This cap covers the axle nut of a mower's wheel. Owners take it off at home to change a wheel, then push it back. Heights are from its seat on the wheel, outward positive.

- Seat: in a recess 65.2 mm across. The tyre's side is 3 mm above the seat, and the cap must not stand beyond it.
- Collar: bore 50 mm, with a catching edge at -9 mm. The hub's floor behind it is at -13.5 mm.
- Behind the collar stand five stays, each 36 degrees wide, at a pitch of 72 degrees.
- The axle's end reaches -0.5 mm, the nut -1.8 mm.
- It must come off with a screwdriver, go back many times, and stay on in rough grass.
- Sun, rain and mud; 20,000 a year.

Repeated snapping decides the material: polypropylene bends often without cracking, and injection moulding makes the cap and its catches in one shot. It must be a black, UV-stabilised grade, since plain polypropylene turns brittle in the sun and the face's edge would then crack under the screwdriver.

The face is a shallow dome 64 mm across, 3 mm high in the middle and so level with the tyre's side. Its underside clears the axle's end by about 1.4 mm.

Five tongues, each 28 degrees wide, pass between the stays, so the stays also keep the cap from turning. A tongue is about 1.5 mm thick and its barb is 0.5 mm wider than the bore at each side. Taken as a flat strip, it strains by 1.5 x 1.5 x 0.5 / 9.8² = 1.2 % while it passes. The barb's holding face slopes at 45 degrees, so a firm pull releases it and doesn't tear it.

A notch 7 mm wide in the edge, with a 1 mm gap beneath, lets a screwdriver in. Two slides in the mould form the outsides of the barbs.

CAD program (CadQuery, mm):

```python
"""Hub cap. Its seat is at z = 0; five barbed tongues snap behind the wheel's collar, between its stays."""

import math
import cadquery as cq

DRAFT = 1
WHEEL_W = 32
SPOKES = 5
CAP_D, CAP_SEAT, CAP_BORE, CAP_CATCH = 64, 29, 50, 20
PRY_NOTCH = (7, 1.2, 1)  # width, depth in the cap's edge, height under it


def polar(r, degrees):
    return (r * math.cos(math.radians(degrees)), r * math.sin(math.radians(degrees)))


def cap_tongue():
    """The outside of a tongue, from its root to its tip."""
    r, catch = CAP_BORE / 2 - 0.1, CAP_CATCH - CAP_SEAT - 0.1
    return [(r, 0), (r - 0.1, catch), (r + 0.6, catch - 0.7), (r - 0.5, catch - 2.9)]


(r, _), *_, (_, tip) = cap_tongue()
top = WHEEL_W - CAP_SEAT

# a barbed ring, parted into tongues
tongues = (
    cq.Workplane("XZ")
    .polyline([(r - 1.5, 0), *cap_tongue(), (r - 1.35, tip)])
    .close()
    .revolve(360, (0, 0, 0), (0, 1, 0))
)
gap = (
    cq.Workplane("XY", origin=(0, 0, tip))
    .polyline([polar(10, -22), polar(35, -22), polar(35, 22), polar(10, 22)])
    .close()
    .extrude(-tip, taper=DRAFT)
)
for i in range(SPOKES):
    tongues = tongues.cut(gap.rotate((0, 0, 0), (0, 0, 1), (i + 0.5) * 360 / SPOKES))

# the domed cap, level at its centre and 1 lower at its edge
dome_r = ((CAP_D / 2) ** 2 + 1) / 2
dome_mid = (CAP_D / 4, top - dome_r + math.sqrt(dome_r**2 - (CAP_D / 4) ** 2))
cap = (
    cq.Workplane("XZ")
    .moveTo(0, top)
    .lineTo(0, top - 2)
    .lineTo(r - 2, 0)
    .lineTo(CAP_D / 2, 0)
    .lineTo(CAP_D / 2, top - 1)
    .threePointArc(dome_mid, (0, top))
    .close()
    .revolve(360, (0, 0, 0), (0, 1, 0))
    .edges(cq.selectors.NearestToPointSelector((0, 0, top - 1)))
    .fillet(1)
)

# a screwdriver gets under the edge here
notch = (
    cq.Workplane(cq.Plane(origin=(-CAP_D / 2, 0, top), xDir=(1, 0, 0), normal=(0, 0, -1)))
    .rect(2 * PRY_NOTCH[1], PRY_NOTCH[0])
    .extrude(top, taper=DRAFT)
)
under = cq.Workplane("XY", origin=(-CAP_D / 2, 0, 0)).box(
    8, PRY_NOTCH[0], PRY_NOTCH[2], centered=(True, True, False)
)

result = tongues.union(cap).cut(notch).cut(under)
```
